An 80 kg robot creeps at 0.3 m/s near people. Its floating bumper trips a switch when touched; behind it, something soft must take up the blow. That soft piece is the task.

- It sits on the front edge of a 6 mm steel plate, whose outline is a rounded oblong, 568 long and 494 wide.
- At rest the bumper's inner face is 10 mm ahead of that edge, at the middle.
- The switches trip after 1.3 mm of bumper travel; until then the piece must not be touched.
- Two switch plungers cross 1 mm above the plate, about 93 mm to either side of the middle.
- The motors help with 143 N while it stops.
- Indoor use, for years without care. 2,000 a year.

The blow is 0.5 x 80 x 0.3² = 3.6 J. I make the cushion 8 mm deep, which leaves 2 mm free, so the switch always trips first. It is 300 mm wide and as thick as the plate, 6 mm, so it stays under the plungers.

The material is a firm EPDM sponge of 80 kPa at a quarter's squeeze: on 300 x 6 mm that is about 144 N after 2 mm. Sponge can be squeezed by about three quarters of its depth at most, here 6 mm. Stopping within that takes 600 N on average, some 460 more than the motors give. The sponge must therefore work to the end of its squeeze, where it stiffens steeply: from 144 N at 2 mm it has to rise above 1,100 N. This needs a test before the robot runs near people.

Its back follows the plate's curve, and its front is the same curve moved 8 mm forward, so the depth in the direction of travel is equal all along. A bow of constant depth also nests in the next one when it is cut from sheet with a steel-rule die. It is glued on.

CAD program (FreeCAD, mm):

```python
"""Bumper cushion. Firm EPDM sponge, 80 kPa at a quarter's squeeze, on the front edge of the chassis; the origin is on that edge."""

import FreeCAD as App
import Part
from FreeCAD import Vector

FULLNESS = 0.72  # of the plate's outline; an ellipse has 0.55
CHASSIS_T = 6
CHASSIS_HALF = (284, 247)
CUSHION = (8, 300)  # deep and wide


def quarter(a, b):
    return [(a, 0), (a, b * FULLNESS), (a * FULLNESS, b), (0, b)]


def front_half(x, a, b):
    """The front half of a rounded oblong plate centred at x, of half length a and half width b."""
    points = quarter(a, -b)[:0:-1] + quarter(a, b)[1:]
    poles = [Vector(x + px, py, 0) for px, py in points]
    curve = Part.BSplineCurve()
    curve.buildFromPolesMultsKnots(poles, [4, 2, 4], [0, 1, 2], False, 3)
    back = Part.LineSegment(poles[-1], poles[0])
    outline = Part.Wire([curve.toShape(), back.toShape()])
    return Part.Face(outline).extrude(Vector(0, 0, CHASSIS_T))


cushion = front_half(CUSHION[0] - CHASSIS_HALF[0], *CHASSIS_HALF)
cushion = cushion.common(Part.makeBox(CHASSIS_HALF[0], CUSHION[1], CHASSIS_T,
                                      Vector(-CHASSIS_HALF[0] / 2, -CUSHION[1] / 2, 0)))
cushion = cushion.cut(front_half(-CHASSIS_HALF[0], *CHASSIS_HALF))

result = cushion
Part.show(result)
```
